When a caulking gun is squeezed, the cartridge's front end bears on this piece with up to 1,500 N. The cartridge is 47 to 50 mm across, with an M15 neck and a nozzle on its axis, and its nose drops in from above once the tail is in place. Two steel strips, curved to 28 mm inside radius and 52 degrees wide, centred 70 degrees either side of the bottom, are spot welded outside and carry the force away; they start 6.5 mm behind the front face, with welds at 11.5 mm. A key for a 10 mm hexagon socket must also pass along the axis at assembly. Output is 100,000 a year, for outdoor use.

The nose must drop in, yet the floor must hold 1,500 N, so I start from a drawn cup and cut away its top. A slot 20 mm wide runs from the axis up through the floor. It passes the neck with 5 mm to spare, and the key as well. The floor on each side remains as a horn, up to 20 mm above the axis.

The rim is 17 mm deep below the axis, where the strips lap it by 10.5 mm. Above, it slopes down to 6 mm, so the cartridge's nose clears it.

The slot leaves the floor bending as two arms, so the sheet is 2.5 mm S355. Inside, the cup is 51 mm across, 1 mm over the largest cartridge. The corner radius is 6.5 mm outside and 4 mm inside. The blank is drawn as a closed cup and the openings are trimmed afterwards, so the draw stays even. It is powder coated after welding.

The part in OpenSCAD (millimetres):

```openscad
// Front yoke.

$fn = 96;

CUP_D = 56;
YOKE_CORNER_R = 6.5;
YOKE_SHEET = 2.5;
CUP_R = CUP_D / 2;
YOKE_DEPTH = 17;
YOKE_SEAT = 20; // passes the cartridge's M15 neck and its nozzle
HORN = [[0, YOKE_DEPTH + 1, 0], [4, 11, 9], [20, 6, 2.5], [20, -1, 0]]; // the rim's trim line: height, depth, radius
EPS = 0.01;

function xy(p) = [p[0], p[1]];
function unit(v) = v / norm(v);

// The points that round corner b, between its neighbours a and c.
function corner_arc(a, b, c) =
    b[2] == 0 ? [xy(b)] :
    let (
        u = unit(xy(a) - xy(b)),
        v = unit(xy(c) - xy(b)),
        half = acos(u * v) / 2,
        inward = unit(u + v),
        centre = xy(b) + inward * b[2] / sin(half),
        middle = atan2(-inward[1], -inward[0]),
        sweep = sign(cross(v, u)) * (180 - 2 * half),
        steps = ceil($fn * abs(sweep) / 360)
    )
    [for (i = [0 : steps])
        let (angle = middle + sweep * (i / steps - 0.5))
        centre + b[2] * [cos(angle), sin(angle)]];

// A prism along X, to half_width each way, through corners [y, z, radius].
module rounded_prism(corners, half_width) {
    n = len(corners);
    rotate([90, 0, 90])
        linear_extrude(2 * half_width, center = true)
            polygon([
                for (i = [0 : n - 1])
                    each corner_arc(corners[(i + n - 1) % n], corners[i], corners[(i + 1) % n])
            ]);
}

// The outside of a drawn cup, or with an inset of one sheet its inside.
module cup_form(depth, corner, inset = 0) {
    r = CUP_R - inset;
    fillet = corner - inset;
    translate([0, 0, inset])
        rotate_extrude()
            hull() {
                square([r - fillet, depth - inset]);
                translate([r - fillet, fillet]) circle(fillet);
                translate([0, fillet]) square([r, depth - inset - fillet]);
            }
}

module seat() {
    translate([0, 0, -EPS])
        linear_extrude(YOKE_DEPTH + 2 * EPS)
            hull()
                for (y = [0, CUP_R])
                    translate([0, y]) circle(d = YOKE_SEAT);
}

// the rim is cut back to two horns, so that the cartridge drops in
module trim() {
    rounded_prism(concat(HORN, [[CUP_R + 1, -1, 0], [CUP_R + 1, YOKE_DEPTH + 1, 0]]), CUP_R + 1);
}

difference() {
    cup_form(YOKE_DEPTH, YOKE_CORNER_R);
    cup_form(YOKE_DEPTH + EPS, YOKE_CORNER_R, YOKE_SHEET);
    seat();
    trim();
}
```
